- Runs along the top of an enclosure's front or rear. It backs the upper edge of a removable panel and gives the roof cover's lock bolt something to catch.
- Datum: outer front plane, mid-length, top of the side walls.
- The walls offer one M8 thread each, at ±995 mm and 72 mm behind the front. Upright baffles on them stand 2010 mm apart.
- The panel's rear face is 43 mm behind the front. Its top edge folds back over the rail, with its underside 77 mm up.
- The M12 lock bolt comes from the front, 55 mm up at mid-length, through the panel. Its tip stops 52 mm behind the front. The hinged cover that carries it may sit a few millimetres off.
- People may push on the panel or pull at the cover.
- Outdoors, under the cover.
- 160 a year.

Two things meet at this rail: a panel that must not be pushed in, and a bolt that must not be pulled up with its cover. An angle does both jobs, with a foot on the walls and an upright behind the panel. It is cut and folded from 3 mm S235 and powder-coated.

- **Upright:** it stands 1 mm behind the panel, so the panel soon bears on it when pushed. At 73 mm high it ends 4 mm below the panel's folded edge.
- **Lock slot:** 26 x 18 mm gives the M12 bolt 7 mm of play to each side and 3 mm up and down, enough for a hinged cover. The bolt's tip ends 5 mm behind the upright.
- **Foot, 51 mm wide:** it takes one bolt at each end and stiffens the upright over the 1990 mm between them.
- **Length 2008 mm:** this clears each baffle by 1 mm.

The model, in OpenSCAD:

```openscad
// Top rail. Its origin is on the upright's front face, 44 mm behind the brief's datum; y runs to the rear and z up.

$fn = 96;

CLEAR_8 = 9;  // clearance hole
LENGTH = 2030;
WALL_H = 1100;
SHEET = 3;
RAIL_D = 44;
RAIL_H = 73;
RAIL_FOOT = 51;
RAIL_BOLT_D = 72;
RAIL_L = LENGTH - 22;
TOP_BOLT_X = LENGTH / 2 - 20;
LOCK_Z = 1155;
LOCK_SLOT = [26, 18];
eps = 0.01;

// A rectangle from the origin with only its corner at the origin rounded.
module corner(size, r) {
    hull() {
        translate([r, r]) circle(r);
        translate([r, 0]) square([size.x - r, size.y]);
        translate([0, r]) square([size.x, size.y - r]);
    }
}

// The section of an angle of sheet, its fold rounded to one thickness inside.
module folded(foot, height, thick = SHEET) {
    difference() {
        corner([foot, height], 2 * thick);
        translate([thick, thick]) corner([foot, height], thick);
    }
}

module slot(size) {
    hull()
        for (s = [-1, 1])
            translate([s * (size.x - size.y) / 2, 0]) circle(d = size.y);
}

difference() {
    rotate([90, 0, 90])
        linear_extrude(RAIL_L, center = true)
            folded(RAIL_FOOT, RAIL_H);

    for (s = [-1, 1])
        translate([s * TOP_BOLT_X, RAIL_BOLT_D - RAIL_D, -eps])
            cylinder(d = CLEAR_8, h = SHEET + 2 * eps);

    translate([0, SHEET + eps, LOCK_Z - WALL_H])
        rotate([90, 0, 0])
            linear_extrude(SHEET + 2 * eps)
                slot(LOCK_SLOT);
}
```
